Last-resort end stop of a robot's base joint. It hangs from the turning iron turret and strikes an iron lug on the fixed base. Distances are in mm below the turret's face.
- Seat: a 25 mm bore, 40 deep, going up from the face; blind.
- Lug: reaches from 41 up to 21. The pin may not touch the floor at 41.
- A urethane sleeve, 29 mm outside and 20 long, cut to suit, covers the pin's end.
- Load at the drive's peak torque: 17.9 kN, without lasting bend.
- In a worse crash the pin must fold before the lug cracks, estimated at 39 kN.
- A bent pin must be replaceable from below.

The pin is a fuse with two limits: no yield at 17.9 kN, and folding below 39. I choose quenched and tempered 42CrMo4, turned from bar. In stock bar of this size 750 MPa is only the least yield, and above 39,000 x 29.5/1441 = 798 MPa the lug would crack first. So the steel is tempered to order, to a yield of 650 to 750 MPa, and a tensile test must prove each batch.

It ends 38 mm below the face, 3 clear of the floor, so the lug bears on its last 17 mm and the lever is 29.5. A free end of 21 mm with an 8.5 bore has a section modulus of 885 mm³. That gives 17,900 x 29.5/885 = 597 MPa. That is below the least yield of 650. Fully plastic, with a modulus of 1441 mm³, it folds at 32 to 37 kN. Left at 25 mm, it would be 1.7 times as strong and the iron would go first.

The shank is ground to 25.04 for a press fit over most of the 40 mm depth, and a 4 mm cone inside the seat's mouth leads down to the thin end. The bore runs right through, so air escapes from the blind seat, and an M10 thread at the tip takes a puller.

The model, in build123d:

```python
"""J1 stop pin, drawn upside down: its tip is at z = 0, the turret's face at z = -38 and the seat's end at z = -78."""

import math
from collections import namedtuple
from build123d import *

LEAD_IN = 0.5
PIN_FIT = 0.04
PITCH = {3: 0.5, 4: 0.7, 5: 0.8, 6: 1, 8: 1.25, 10: 1.5, 12: 1.75}
TAP_DRILL = {3: 2.5, 4: 3.3, 5: 4.2, 6: 5, 8: 6.8, 10: 8.5, 12: 10.2}
CENTRE = ((0, 0),)


def top(z, x=0, y=0):
    """Looks up; sketched in (x, y)."""
    return Plane((x, y, z), (1, 0, 0), (0, 0, 1))


def polar(radius, angle, about=(0, 0)):
    return about[0] + radius * math.cos(math.radians(angle)), about[1] + radius * math.sin(math.radians(angle))


def spans(circles):
    """The straight runs of a belt laid anticlockwise round circles (x, y, r); r < 0 is a hollow."""
    runs = []
    for (x0, y0, r0), (x1, y1, r1) in zip(circles, [*circles[1:], circles[0]]):
        out = math.degrees(math.atan2(y1 - y0, x1 - x0) - math.acos((r0 - r1) / math.hypot(x1 - x0, y1 - y0)))
        runs.append((polar(r0, out, (x0, y0)), polar(r1, out, (x1, y1))))
    return runs


def belt(circles, inset=0):
    """The face inside that belt."""
    runs, edges = spans([(x, y, r - inset) for x, y, r in circles]), []
    for (a, b), (c, _) in zip(runs, [*runs[1:], runs[0]]):
        edges += [Edge.make_line(a, b), Edge.make_tangent_arc(b, Vector(b) - Vector(a), c)]
    return Face(Wire(edges))


def turned(plane, profile):
    """A body of revolution about the plane's normal, from (diameter, height) corners."""
    section = Face(Wire.make_polygon([plane.from_local_coords((0, d / 2, h)) for d, h in profile]))
    return Solid.revolve(section, 360, Axis(plane.origin, plane.z_dir))


Cut = namedtuple("Cut", "kind size start end at blend", defaults=(0,))


def tapped(m, depth, at=CENTRE, start=0):
    return Cut("tap", m, start, start - depth, at)


def thread_end(cut):
    return cut.start - 1.5 * cut.size if cut.kind == "port" else cut.end


def pilot(cut):
    """Diameter and bottom of the hole that is drilled for a cut."""
    if cut.kind in ("tap", "port"):
        return TAP_DRILL[cut.size], cut.end - 3 * PITCH[cut.size] * (cut.kind == "tap")
    return (cut.size - 0.2, cut.end - 1.5) if cut.kind == "ream" else (cut.size, cut.end)


def cutter(cut):
    """What one cut takes away."""
    if cut.kind in ("face", "pocket", "slot"):
        room = Solid.extrude(top(cut.end) * belt(cut.size), (0, 0, cut.start - cut.end))
        return room.fillet(cut.blend, room.edges().group_by(Axis.Z)[0]) if cut.blend else room
    if cut.kind == "trench":
        return turned(Plane.XY, [*((d, cut.start) for d in cut.size), *((d, cut.end) for d in cut.size[::-1])])
    profile = [(0, cut.start), (cut.size, cut.start), (cut.size, thread_end(cut)), (0, cut.end)]
    if cut.kind == "seat":
        profile[1:2] = [(cut.size + 2 * LEAD_IN, cut.start), (cut.size, cut.start - LEAD_IN)]
    if cut.kind in ("drill", "tap", "port", "ream"):
        d, bottom = pilot(cut)
        profile[3:] = [(d, thread_end(cut)), (d, bottom)] * (cut.kind != "drill") + [(0, bottom - d / 2 * math.tan(math.radians(20)))]
    return turned(Plane.XY, profile)


def machine(sides):
    """Takes a table of cuts out of the part that is being built."""
    for plane, cuts in sides.values():
        add([cutter(cut).move(plane.location * Pos(x, y)) for cut in cuts for x, y in cut.at], mode=Mode.SUBTRACT)


def revolved(profile):
    with BuildPart() as piece:
        with BuildSketch(Plane.YZ):
            with BuildLine():
                Polyline(*[(d / 2, z) for d, z in profile], close=True)
            make_face()
        revolve(axis=Axis.Z)
    return piece.part


Round = namedtuple("Round", "outside inside cones", defaults=((),))  # steps of (diameter, from, to), upward; cones: the edges (diameter, height) with a longer taper, and its depth and length


def lead_in(d, z, cones):
    """Depth and length of an edge's chamfer; a cone may list its own, as the pin's does."""
    length = 4 if d <= 70 else 4.5 if d <= 95 else 5.5
    return next((cone[2:] or (length / 2, length) for cone in cones if cone[:2] == (d, z)), (LEAD_IN, LEAD_IN))


def stepped(steps, sign, cones=()):
    """The corners of those steps, with a lead-in on each edge that stands out; sign is 1 outside and -1 in a bore."""
    corners = []
    for k, (d, z0, z1) in enumerate(steps):
        free = [not 0 <= n < len(steps) or sign * (d - steps[n][0]) > 2 * LEAD_IN for n in (k - 1, k + 1)]
        (depth0, length0), (depth1, length1) = (lead_in(d, z, cones) for z in (z0, z1))
        corners += [(d - 2 * sign * depth0, z0), (d, z0 + length0)] if free[0] else [(d, z0)]
        corners += [(d, z1 - length1), (d - 2 * sign * depth1, z1)] if free[1] else [(d, z1)]
    return list(dict.fromkeys(corners))


STOP_PIN_D = 25
J1_PIN_D, J1_PIN_LENGTH, J1_PIN_CONE = 21, 78, 4
J1_STOP_OUT = 38
STOP_SHANK = STOP_PIN_D + PIN_FIT
J1_PIN = Round([(STOP_SHANK, -J1_PIN_LENGTH, -J1_STOP_OUT), (J1_PIN_D, -J1_STOP_OUT, 0)], [(TAP_DRILL[10], -J1_PIN_LENGTH, 0)],
               [(STOP_SHANK, -J1_STOP_OUT, (STOP_SHANK - J1_PIN_D) / 2, J1_PIN_CONE)])
STOP_PIN_CUTS = {"tip": (top(0), [tapped(10, 12)])}
pin = J1_PIN
shape = pin
sides = STOP_PIN_CUTS

outside = stepped(shape.outside, 1, shape.cones)
inside = stepped(shape.inside, -1, shape.cones) or [(0, outside[0][1]), (0, outside[-1][1])]
with BuildPart() as piece:
    add(revolved(outside + inside[::-1]))
    machine(sides or {})

result = piece.part
```
